- Where it works: behind the turning lens holder of an optical trial frame, in a ring-shaped rebate.
- What it does: pushes the holder forward with about 4 N, to take out end play and give steady friction. The holder turns; this part must not.
- Rebate: outer radius 17.8, inner edge at radius 16.6. The floor is interrupted by a gear opening about 9 mm wide and by a 42° gap in the frame.
- Height between floor and holder: 0.55 mm, give or take 0.1 mm from moulding.
- A skirt on the holder turns inside it at radius 16.4.
- A key on the floor, 2 mm wide and 0.4 mm high, is there to stop rotation.
- Both neighbours are plastic.
- Two per frame, 60,000 a year.

With 0.55 mm of height and a 1.2 mm wide track, the spring has to be a thin waved ring. It is stamped from 0.2 mm stainless 301 strip, with radii of 16.6 and 17.7, which leaves 0.1 mm to the rebate wall and 0.2 mm to the skirt.

The height varies by 0.1 mm either way, so the spring must be soft. It stands 2.3 mm high when free and is pressed down by 1.75 mm, so 0.1 mm is only about 6% of its travel. I estimate 3.8 N in place, and 3.3 to 4.7 N over that spread, since the ring stiffens as it flattens; both are to be measured.

Two long bends across the ring, 8.6 mm each side of the middle, give three smooth waves. They are about R20 when free, gentle enough to flatten with the rest instead of standing up as stiff kinks.

The ring is split by a 2.4 mm gap. This lets it spread as it is pressed, and it drops over the 2 mm key with 0.2 mm on each side, which stops it from creeping round with the holder.

The model, in FreeCAD:

```python
"""Wave washer, drawn as pressed in its place, 0.55 mm high. It is to be formed to its free height, WAVE_FREE."""

import math

import FreeCAD as App
import Part
from FreeCAD import Vector

SHAFT_Z = -4
MODULE = 0.5
PINION_TEETH = 9
SHIFT = 0.4
RING_R = 20.5
WAVE_T, WAVE_IN, WAVE_R, WAVE_FREE = 0.2, 16.6, 17.7, 2.3  # strip, radii and free height
WAVE_ROUND = 0.25  # each crest is rounded off by this share of the rise, R20 when free, so that it flattens evenly
WAVE_SEAT = -2.6
WAVE_GAP = 2.4
TOOTH_TIPS = MODULE * (PINION_TEETH / 2 + SHIFT - 1)  # of the face gear, from the pinion's axis
CARRIER_BACK = SHAFT_Z + TOOTH_TIPS
WAVE_H = CARRIER_BACK - WAVE_SEAT


def wave_line(height):
    """The underside, seen along y: its corners, and the radius that rounds them. Two long bends across the ring give it three smooth waves."""
    bend, rise = (WAVE_IN + WAVE_R) / 4, height - WAVE_T
    over = WAVE_ROUND * rise
    inner, outer = (rise + 2 * over) / (2 * bend), (rise + over) / (WAVE_R - bend)
    beyond = outer * (RING_R - WAVE_R)  # the ends run on straight, past the washer's rim
    return [(-RING_R, rise + beyond), (-bend, -over), (bend, rise + over), (RING_R, -beyond)], 2 * over / (inner * outer)


def rounded(corners, radius):
    """The edges of an open line through the corners, with all but its ends rounded."""
    edges, start = [], corners[0]
    for before, corner, after in zip(corners, corners[1:], corners[2:]):
        back, ahead = (before - corner).normalize(), (after - corner).normalize()
        half = back.getAngle(ahead) / 2
        first = corner + back * (radius / math.tan(half))
        middle = corner + (back + ahead).normalize() * (radius / math.sin(half) - radius)
        last = corner + ahead * (radius / math.tan(half))
        edges.append(Part.LineSegment(start, first).toShape())
        edges.append(Part.Arc(first, middle, last).toShape())
        start = last
    edges.append(Part.LineSegment(start, corners[-1]).toShape())
    return edges


line, radius = wave_line(WAVE_H)
under = [Vector(x, -RING_R, z) for x, z in line]
top = [Vector(x, -RING_R, z + WAVE_T) for x, z in line[::-1]]
wave = Part.Wire(
    rounded(under, radius)
    + [Part.LineSegment(under[-1], top[0]).toShape()]
    + rounded(top, radius)
    + [Part.LineSegment(top[-1], under[0]).toShape()]
)
strip = Part.Face(wave).extrude(Vector(0, 2 * RING_R, 0))
gap = Part.makeBox(RING_R, WAVE_GAP, WAVE_FREE, Vector(0, -WAVE_GAP / 2, 0))

washer = Part.makeCylinder(WAVE_R, WAVE_FREE).cut(Part.makeCylinder(WAVE_IN, WAVE_FREE))
washer = washer.cut(gap)
washer = washer.common([strip], 1e-7)  # a fine tolerance, as the lower crest only just grazes z = 0

result = washer
Part.show(result)
```
